This hub joins a welding table's faceplate to its insulated drive. Datum: the table's axis and the insulating disc's top, z = 0; angles from one T-slot.

- Disc: Ø182, registers the hub
- Drive: nine M12 screws in Ø15.8 insulating collars on Ø140, at 0°, 120° and 240° and 25° either side of each
- Drive dowel's bush: Ø24 press fit, on Ø140 at 60°
- Faceplate: underside at z 19; M12 × 45 screws reach 19 into the hub, on Ø380 at 18°, 36° and 54° past each of five slots
- Faceplate dowel: Ø10, radius 165, 36°
- Zero pin: Ø10, radius 154, 288°
- Centring plug: Ø100 press fit
- Slip ring: top at z −3, Ø404, ten M6 on Ø302 from 18°

Peak torque is 1,750 N m; it carries 500 A. 100 a year.

Everything here is a plane, a bore or a hole, so I mill a flame-cut S235 disc from both sides. Steel also carries the welding current from faceplate to slip ring.

The faceplate's screws set the diameter: on Ø380, a rim of Ø416 leaves 12 mm outside their threads. The hub is 22 thick, from the slip ring to the faceplate, so the screws' 19 mm of thread stays inside it. A recess Ø182 × 3 drops over the insulating disc and centres the hub.

The nine drive holes are Ø16, free round the collars, because clamping and the dowel carry the torque. The recess and the centre are bored, and the holes for bush, dowel and zero pin are reamed, in the same set-up from below, so faceplate and drive share one centre and one angle. The slip ring's M6 threads are blind, 12 deep, from below.

The part in build123d (millimetres):

```python
"""Table hub. Here z = 0 is its underside, on the slip ring, 3 below the brief's datum."""

from math import cos, radians, sin, tan
from types import SimpleNamespace
from build123d import *

PITCH = {6: 1, 8: 1.25, 10: 1.5, 12: 1.75, 16: 2, 20: 2.5}  # ISO 261 coarse
TAP_DRILL = {6: 5, 8: 6.8, 10: 8.5, 12: 10.2, 16: 14, 20: 17.5}
DRILL_POINT = 140
LEAD_IN = 0.5
DOWEL_D = 10
DRIVE_DOWEL_ANGLE = 60
ZERO_D = 10
UP, DOWN = (Align.CENTER, Align.CENTER, Align.MIN), (Align.CENTER, Align.CENTER, Align.MAX)


def polar(radius, angle):
    return radius * cos(radians(angle)), radius * sin(radians(angle))


def circle_of(diameter, angles):
    return [polar(diameter / 2, a) for a in angles]


def spaced(count, first=0):
    return [first + 360 * k / count for k in range(count)]


OUTPUT_BOLT_SPREAD = 25
OUTPUT_ANGLES = [group + k * OUTPUT_BOLT_SPREAD for group in spaced(3) for k in (-1, 0, 1)]
TILT = SimpleNamespace(  # hollow cycloidal reducer, size 260C
    flange_d=390, flange_t=30, spigot_d=330, spigot_l=17, barrel_top=70, case_bolt=12, case_circle=362, case_thread=24,
    journal_d=270, bearing_d=310, bearing_w=20, bearing_z=(-15, 33), output_d=290, output_z=85, seal_d=320, seal_w=12,
    output_bolt=16, output_circle=200, output_thread=32, gear_z=-50, seat_d=390, stator_l=125)
TURN = SimpleNamespace(  # hollow cycloidal reducer, size 100C
    flange_d=250, flange_t=20, spigot_d=200, spigot_l=20, barrel_top=42, case_bolt=10, case_circle=228, case_thread=18,
    journal_d=150, bearing_d=184, bearing_w=14, bearing_z=(-18, 13), output_d=170, output_z=51, seal_d=190, seal_w=10,
    output_bolt=12, output_circle=140, output_thread=23, gear_z=-42, seat_d=300, stator_l=90)
TILT_DOWEL, TURN_DOWEL = (polar(r.output_circle / 2, DRIVE_DOWEL_ANGLE) for r in (TILT, TURN))
SLOTS = 5
SLOT_ANGLES = spaced(SLOTS)
FACEPLATE_BOLTS = circle_of(380, [s + a for s in SLOT_ANGLES for a in (18, 36, 54)])
CENTRE_D = 100
TABLE_HUB_D, TABLE_HUB_T, TABLE_HUB_RECESS = 416, 22, 3
INSULATOR_D = 182
COLLAR_HOLE = 16
BUSH_D = 24
FACEPLATE_DOWEL = polar(165, 36)
TURN_ZERO_R = 154
TABLE_ZERO = polar(TURN_ZERO_R, SLOT_ANGLES[-1])
SLIP_THREAD = 12
SLIP_SCREWS = circle_of(302, spaced(10, 18))


def drill(spots, d, top, depth):
    """Plain holes, down from a height."""
    with Locations(*[(x, y, top) for x, y in spots]):
        Cylinder(d / 2, depth, align=DOWN, mode=Mode.SUBTRACT)


def dowel_holes(spots, d, face, depth, upward=False):
    """Reamed holes with a lead-in, and the drill's point beyond them."""
    point = d / 2 / tan(radians(DRILL_POINT / 2))
    hole = revolve(section((0, 0), (d / 2 + LEAD_IN, 0), (d / 2, -LEAD_IN), (d / 2, -depth - LEAD_IN), (0, -depth - LEAD_IN - point)), Axis.Z, mode=Mode.PRIVATE)
    with Locations(*[Location((x, y, face), (180 * upward, 0, 0)) for x, y in spots]):
        add(hole, mode=Mode.SUBTRACT)


def drilled_depth(thread, depth):
    return depth + 3 * PITCH[thread]


def tap(spots, thread, face, depth, upward=False):
    """Blind threads, with the tap drill's hole and point beyond them."""
    core, deep = TAP_DRILL[thread] / 2, drilled_depth(thread, depth)
    point = core / tan(radians(DRILL_POINT / 2))
    hole = revolve(section((0, 0), (thread / 2, 0), (thread / 2, -depth), (core, -depth), (core, -deep), (0, -deep - point)), Axis.Z, mode=Mode.PRIVATE)
    with Locations(*[Location((x, y, face), (180 * upward, 0, 0)) for x, y in spots]):
        add(hole, mode=Mode.SUBTRACT)


def section(*corners):
    """Half the section of a round piece, as (radius, height) corners."""
    with BuildSketch(Plane.XZ, mode=Mode.PRIVATE) as half:
        Polygon(*corners, align=None)
    return half.sketch


def rims(part, d, z):
    """The round edge of that diameter at that height."""
    return [e for e in part.edges().filter_by(GeomType.CIRCLE) if abs(e.radius - d / 2) < 0.001 and abs(e.arc_center.Z - z) < 0.001]


TABLE_BOLTS = circle_of(TURN.output_circle, OUTPUT_ANGLES)
HUB_REAMED = [(TURN_DOWEL, BUSH_D), (FACEPLATE_DOWEL, DOWEL_D), (TABLE_ZERO, ZERO_D)]

with BuildPart() as hub:
    Cylinder(TABLE_HUB_D / 2, TABLE_HUB_T, align=UP)
    drill([(0, 0)], INSULATOR_D, TABLE_HUB_RECESS, TABLE_HUB_RECESS)
    drill([(0, 0)], CENTRE_D, TABLE_HUB_T, TABLE_HUB_T)
    chamfer(rims(hub, INSULATOR_D, 0) + rims(hub, CENTRE_D, TABLE_HUB_T), LEAD_IN)
    drill(TABLE_BOLTS, COLLAR_HOLE, TABLE_HUB_T, TABLE_HUB_T)
    drill(FACEPLATE_BOLTS, 12, TABLE_HUB_T, TABLE_HUB_T)
    for spot, d in HUB_REAMED:
        dowel_holes([spot], d, TABLE_HUB_T, TABLE_HUB_T)
    tap(SLIP_SCREWS, 6, 0, SLIP_THREAD, upward=True)

result = hub.part
```
